Vacuum reaches the two fingers of a glass-handling robot through a channel milled in an aluminium crossbar. The channel needs a closure.

- Channel: 5.5 mm wide, 2 deep. Its lines, x from the hand's centre line and y from the wrists' line: 138, -87 to 138, -60 to -138, -60; and -138, -87 to -138, -31 to -120, 0.
- At -120, 0 the vacuum comes in through a fitting on the bar's other side.
- At ±138, -87 air passes on into the fingers through 3.2 mm bores. Round each, the finger carries an O-ring, 5 bore and 2 cord, that seals against the closure.
- The fingers are let 10 deep into the bar's underside and screwed against the same face, so nothing may stand proud. Between and behind the fingers the closure lies at that same depth, at the bottom of a slot.
- The bar may be recessed along the channel, up to 12 wide and 1.5 deep from that face.
- Pressure: 73 kPa below atmosphere.
- It is never opened. 120 a year.

One branched strip covers the whole channel, so there is no joint between pieces to leak. It is 0.8 mm thick and lies in a recess 10 wide and 1 deep. That leaves room for the glue: with 0.1 of it, and sheet that may be 0.05 over its size, a strip of 1 mm would stand up to 0.15 proud under the fingers. At 0.8 the strip lies about 0.1 under the face, and the O-rings, in seats 1.5 deep, are still squeezed by 0.4 of their 2 mm. Across the 5.5 mm channel the vacuum bends it with only 0.073 x 5.5² / 8 x 6 / 0.8² = 2.6 MPa.

The O-rings set the width. They are 9 mm across and must land on the strip and not on its edge, so it is 9.7 mm wide with round ends centred on the ports. That also leaves 2.1 mm on each side of the channel for adhesive, which suits a joint that is never opened. Two 3.2 mm holes match the fingers' bores.

5052 aluminium expands with the bar, so heat doesn't shear the bond. The strip is laser-cut, brushed at the edges and anodised.

CAD program (build123d, mm):

```python
"""Upper bar strip."""

import math
from build123d import *

SHOULDER = (120, -60)  # only the 120 is used here: from the hand's centre line to a wrist
FINGER_PORT, BAR_LINE_Y, AIR_D = (138, -87), -60, 3.2  # a finger's port, the y of the channel's long run, the ports' bore
STRIP_W = 10
STRIP_T = 0.8  # the recess is 1 deep, which leaves room for the glue
CUT = Mode.SUBTRACT
BELOW = (Align.CENTER, Align.CENTER, Align.MAX)


def polar(r, angle, centre=(0, 0)):
    return centre[0] + r * math.cos(math.radians(angle)), centre[1] + r * math.sin(math.radians(angle))


def both_sides(points):
    """The points and their mirror images about x = 0."""
    return [(side * x, y) for side in (1, -1) for x, y in points if x or side > 0]


def on_top(points, z):
    """Seats on a face that looks up; a seat's z points out of its hole."""
    return [Pos(x, y, z) for x, y in points]


def spans(wheels):
    """The straight runs of a line drawn anticlockwise round wheels (x, y, r); r is negative for a wheel outside it."""
    runs = []
    for (x0, y0, r0), (x1, y1, r1) in zip(wheels, wheels[1:] + wheels[:1]):
        apart = math.hypot(x1 - x0, y1 - y0)
        normal = math.degrees(math.atan2(y1 - y0, x1 - x0) - math.acos((r0 - r1) / apart))
        runs.append((polar(r0, normal, (x0, y0)), polar(r1, normal, (x1, y1)), normal))
    return runs


def wraps(wheels):
    """Each wheel with the runs that meet it, and the angle through which the line turns on it."""
    runs = spans(wheels)
    for wheel, before, after in zip(wheels, runs[-1:] + runs, runs):
        turn = (after[2] - before[2]) % 360
        yield wheel, before, after, turn - 360 * (wheel[2] < 0)


def loop(wheels, grow=0):
    """The face inside a line drawn round the wheels."""
    with BuildSketch() as sketch:
        with BuildLine():
            for (x, y, r), before, after, turn in wraps([(x, y, r + grow) for x, y, r in wheels]):
                if r:
                    ThreePointArc(before[1], polar(r, before[2] + turn / 2, (x, y)), after[0])
                Line(*after[:2])
        make_face()
    return sketch.sketch


def channel(lines, width):
    """Round-ended bands along lines of points."""
    with BuildSketch() as sketch:
        for line in lines:
            for a, b in zip(line, line[1:]):
                add(loop([(*a, width / 2), (*b, width / 2)]))
    return sketch.sketch


def prism(sketch, z0, z1, mode=Mode.ADD, draft=0):
    """The sketch from z0 to z1; with draft it narrows toward z1."""
    face = Pos(0, 0, z0) * sketch
    if draft and z1 < z0:
        face = Pos(0, 0, z0) * mirror(sketch, Plane.XZ, mode=Mode.PRIVATE).rotate(Axis.X, 180)
    return extrude(face, abs(z1 - z0), dir=(0, 0, math.copysign(1, z1 - z0)), taper=draft, mode=mode)


def drilled(seats, d, depth):
    with Locations(*seats):
        Cylinder(d / 2, depth, align=BELOW, mode=CUT)


def bar_lines(side):
    """The vacuum channel from the fitting over the wrist on that side to both fingers."""
    x, y = side * FINGER_PORT[0], FINGER_PORT[1]
    return [[(-x, y), (-x, BAR_LINE_Y), (x, BAR_LINE_Y)], [(x, y), (x, -31), (side * SHOULDER[0], 0)]]


lines = bar_lines(-1)
ports = both_sides([FINGER_PORT])

with BuildPart() as lid:
    prism(channel(lines, STRIP_W - 0.3), 0, STRIP_T)
    if ports:
        drilled(on_top(ports, STRIP_T), AIR_D, STRIP_T)

result = lid.part
```
